Inner wall beside the slot in a robot's housing through which the arm moves; one stands on each side. It screens belts and cables. Seen from the side, x forward from the turning axis, heights above the floor:
- Front cover: 2 mm sheet, to which this part is welded. Its outer face slopes from (399, 1,185) to (50, 1,550), then runs level to a seam at x = -244.5. Bends are 10 in inner radius.
- Frame bars below: top edge at 1,240.
- Vertical carriage, wider than the slot on one side: reaches forward to x = -134 and up to 1,407 at the top of its stroke.
- The arm passes 7 to 12 mm from the wall.
- No load but handling. The cover lifts off for service with this part on it.
- 200 a year, painted.

The wall has to follow the cover above, miss the carriage behind and clear the frame below. A flat sheet cut to shape does that with no bend at all. I use 2 mm DC01, the same gauge as the cover, so that the two weld without one burning through.

The upper edge copies the cover's inner face, including its bend, so the weld has no gap to fill. The lower edge lies at 1,245 mm, 5 mm above the frame bars, and lets the cover come straight off.

The rear corner is the one that needs care. Where the wall would cross the carriage's path, a step removes everything behind x = -115 and below 1,445 mm. That leaves 19 mm in front of the carriage and 38 mm above it. Over the step, a strip runs back to the seam, so the slot keeps its edge.

Both sides use the same blank, as a flat sheet has no hand.

The model, in CadQuery:

```python
"""Cheek liner. The inner wall of a cheek, welded under the front cover."""

import math
import cadquery as cq

HOUSING = [(337, 850), (399, 925), (399, 1185), (50, 1550), (-288, 1550), (-350, 1385), (-350, 900), (-334, 850)]
HOOD_T = 2
HOOD_BEND = 10
TOP_SEAM = -245
LINER_LOW, LINER_STEP = 1245, (-115, 1445)

(x0, y0), (x1, y1) = HOUSING[2:4]
top = y1 - HOOD_T


def slope_x(y):
    """Where the inner face of the front cover's slope stands at height y."""
    return x0 + ((y - y0) * (x1 - x0) - HOOD_T * math.hypot(x1 - x0, y1 - y0)) / (y1 - y0)


liner = (
    cq.Workplane("XY")
    .polyline([
        (LINER_STEP[0], LINER_LOW),
        (slope_x(LINER_LOW), LINER_LOW),
        (slope_x(top), top),
        (TOP_SEAM + 1, top),
        (TOP_SEAM + 1, LINER_STEP[1]),
        LINER_STEP,
    ])
    .close()
    .extrude(HOOD_T)
    # the corner that lies in the cover's bend
    .edges("|Z").edges(">Y").edges(">X")
    .fillet(HOOD_BEND)
)

result = liner
```
